- Brings either of two gobos into a beam; the other is loaded outside.
- Datum: centre of the window in the beam, x = 0, x along the tray; y = 0 on its centre line.
- Slides in a 62 × 5 mm slot through a 76 mm round barrel.
- Sprung 4 mm balls at x = 0, y = ±28 press on its back with 2 N each. Leaving a position may take 8 N.
- Gobos: magnetic steel, 46.5 mm square, 5 mm corner radii, 0.3 mm thick; lifted straight out. Pattern 37 mm across.
- Magnets: 9 × 1 mm, four per gobo, bonded.
- A cap closes each end, with a 1.5 mm thick web across the tray's back, held by M2×4 countersunk screws 31 mm outward from the window's centre, at y = ±9. The cap's corners are ears, which begin 17.5 mm outward from that centre and stop the tray on the barrel. Film pads, 27.8 × 5.8 × 0.2 mm, cover the screws' ends.
- Load: 100 N by hand, any direction, 31 mm beyond the outer window's centre.
- Lamp heat.
- 3,000 a year.

The outer gobo must clear the barrel's 38 mm radius. With 47 mm pockets, windows 63 mm apart leave 1.5 mm.

The tray is milled from 6061 flat bar and hard anodised for sliding, at 61.8 × 4.8 mm. Each pocket is 2.8 mm deep, so the gobo lies well below the face that rubs on the slot. Its 5 mm corners suit a cutter and the gobo. A 40 mm window leaves a 3.5 mm ledge beside it, and the magnets sit in the corners, in 9.2 mm seats with 0.8 mm of floor left.

Those seats are the weak section. With 100 N across the tray's end the lever is 49.5 mm, and a section modulus of 61 mm³ gives about 80 MPa, well under the alloy's yield.

Dimples 3 mm across with 20° flanks catch the balls: 2 × 2 N × tan 31° is 2.4 N, plus rubbing, when greased. Ramps at the ends lift the balls as the tray goes in. The laps for the caps are 1.7 mm deep, which keeps the caps 0.2 mm below the back.

CAD program (FreeCAD, mm):

```python
"""Gobo tray."""

from math import radians, sqrt, tan
import FreeCAD as App
import Part
from FreeCAD import Vector

CAP_THREAD_D = 2
EDGE = 0.3
GATE_D = 76
SLOT_W = 62
SLOT_T = 5
EAR_X = 17.5
DETENT_Y = 28
TRAY_PLAY = 0.2
WINDOW_D = 40
WINDOW_PITCH = 63
RIM_W = 1.5
POCKET_W, POCKET_R, POCKET_CHAMFER, FLOOR_T = 47, 5, 2.2, 2
MAGNET_D, MAGNET_T, MAGNET_PITCH, GLUE_GAP = 9, 1, 37, 0.2
RECESS_X = 31
RECESS_L = 28
RECESS_W = 6
RECESS_DEPTH = 0.3
DIMPLE_D, RAMP_D, DIMPLE_SLOPE = 3, 4.5, 20  # the balls sit on the flanks; the tray leaves them at 3 to 5 N
LAP_X, LAP_Y, LAP_T = 26, 19.5, 1.5
CAP_INSET = 0.2
CAP_SCREW_Y = 9
TRAY_W, TRAY_T = SLOT_W - TRAY_PLAY, SLOT_T - TRAY_PLAY
WINDOWS = [(0, 0), (WINDOW_PITCH, 0)]
MAGNETS = [(x + i * MAGNET_PITCH / 2, j * MAGNET_PITCH / 2) for x, _ in WINDOWS for i in (-1, 1) for j in (-1, 1)]
DETENTS = [(0, DETENT_Y), (0, -DETENT_Y)]
DIMPLES = [(x, y) for x, _ in WINDOWS for _, y in DETENTS]
LAP_SLANT = (LAP_X - EAR_X) / (TRAY_W / 2 - LAP_Y)
RAMPS = [(LAP_X - (DETENT_Y - LAP_Y) * LAP_SLANT, y) for _, y in DETENTS]  # where the balls' tracks cross a lap's edge
CAP_SCREWS = [(RECESS_X, CAP_SCREW_Y), (RECESS_X, -CAP_SCREW_Y)]
LAP_DEPTH = CAP_INSET + LAP_T


def dimple_depth(d):
    return d / 2 * tan(radians(DIMPLE_SLOPE))


def bores(points, d, z0, z1):
    return Part.makeCompound([Part.makeCylinder(d / 2, z1 - z0, Vector(x, y, z0)) for x, y in points])


def cones(points, d):
    """Conical dimples from z = 0."""
    return Part.makeCompound([Part.makeCone(d / 2, 0, dimple_depth(d), Vector(x, y, 0)) for x, y in points])


def lap_outline(x):
    """The lap beyond x; its edge slants past the pocket's corners, to the ears."""
    y = LAP_Y + x / LAP_SLANT
    side = [(x, LAP_Y), (0, y), (GATE_D, y)]
    points = [Vector(u, -v, 0) for u, v in side] + [Vector(u, v, 0) for u, v in side[::-1]]
    return Part.makePolygon(points + points[:1])


def top_edges(shape):
    return [e for e in shape.Edges if e.BoundBox.ZMin > TRAY_T - 0.01]


end_r = GATE_D / 2 - RIM_W
y = TRAY_W / 2
x = sqrt(end_r**2 - y**2)
a, b = Vector(-x, y, 0), Vector(WINDOW_PITCH + x, y, 0)
c, d = Vector(WINDOW_PITCH + x, -y, 0), Vector(-x, -y, 0)
outline = Part.Wire([
    Part.LineSegment(a, b).toShape(),
    Part.Arc(b, Vector(WINDOW_PITCH + end_r, 0, 0), c).toShape(),
    Part.LineSegment(c, d).toShape(),
    Part.Arc(d, Vector(-end_r, 0, 0), a).toShape(),
])
tray = Part.Face(outline).extrude(Vector(0, 0, TRAY_T))
tray = tray.makeChamfer(EDGE, top_edges(tray))

pocket = Part.makeBox(POCKET_W, POCKET_W, TRAY_T - FLOOR_T, Vector(-POCKET_W / 2, -POCKET_W / 2, FLOOR_T))
pocket = pocket.makeFillet(POCKET_R, [e for e in pocket.Edges if e.BoundBox.ZLength > 1])
for x, y in WINDOWS:
    tray = tray.cut(pocket.translated(Vector(x, y, 0)))
reach = POCKET_W / 2 + POCKET_CHAMFER
pocket_box = App.BoundBox(-reach, -reach, FLOOR_T, WINDOW_PITCH + reach, reach, SLOT_T)
tray = tray.makeChamfer(POCKET_CHAMFER, [e for e in top_edges(tray) if pocket_box.isInside(e.CenterOfMass)])

tray = (
    tray.cut(bores(WINDOWS, WINDOW_D, 0, FLOOR_T))
    .cut(bores(MAGNETS, MAGNET_D + GLUE_GAP, FLOOR_T - MAGNET_T - GLUE_GAP, FLOOR_T))
    .cut(cones(DIMPLES, DIMPLE_D))
)

# for the finger pads
x0, x1 = RECESS_X - RECESS_W / 2, RECESS_X + RECESS_W / 2
y = (RECESS_L - RECESS_W) / 2
a, b = Vector(x1, -y, TRAY_T), Vector(x1, y, TRAY_T)
c, d = Vector(x0, y, TRAY_T), Vector(x0, -y, TRAY_T)
outline = Part.Wire([
    Part.LineSegment(a, b).toShape(),
    Part.Arc(b, Vector(RECESS_X, RECESS_L / 2, TRAY_T), c).toShape(),
    Part.LineSegment(c, d).toShape(),
    Part.Arc(d, Vector(RECESS_X, -RECESS_L / 2, TRAY_T), a).toShape(),
])
recess = Part.Face(outline).extrude(Vector(0, 0, -RECESS_DEPTH))
# a lap and two tapped holes for each cap, and ramps that lift the balls as the tray goes in
lap = Part.Face(lap_outline(LAP_X)).extrude(Vector(0, 0, LAP_DEPTH))
screw_holes = bores(CAP_SCREWS, CAP_THREAD_D, 0, TRAY_T)
ramps = cones(RAMPS, RAMP_D)
for tool in (recess, lap, screw_holes, ramps):
    tray = tray.cut(tool.rotated(Vector(0, 0, 0), Vector(0, 0, 1), 180))
    tray = tray.cut(tool.translated(Vector(WINDOW_PITCH, 0, 0)))

result = tray.removeSplitter()
Part.show(result)
```
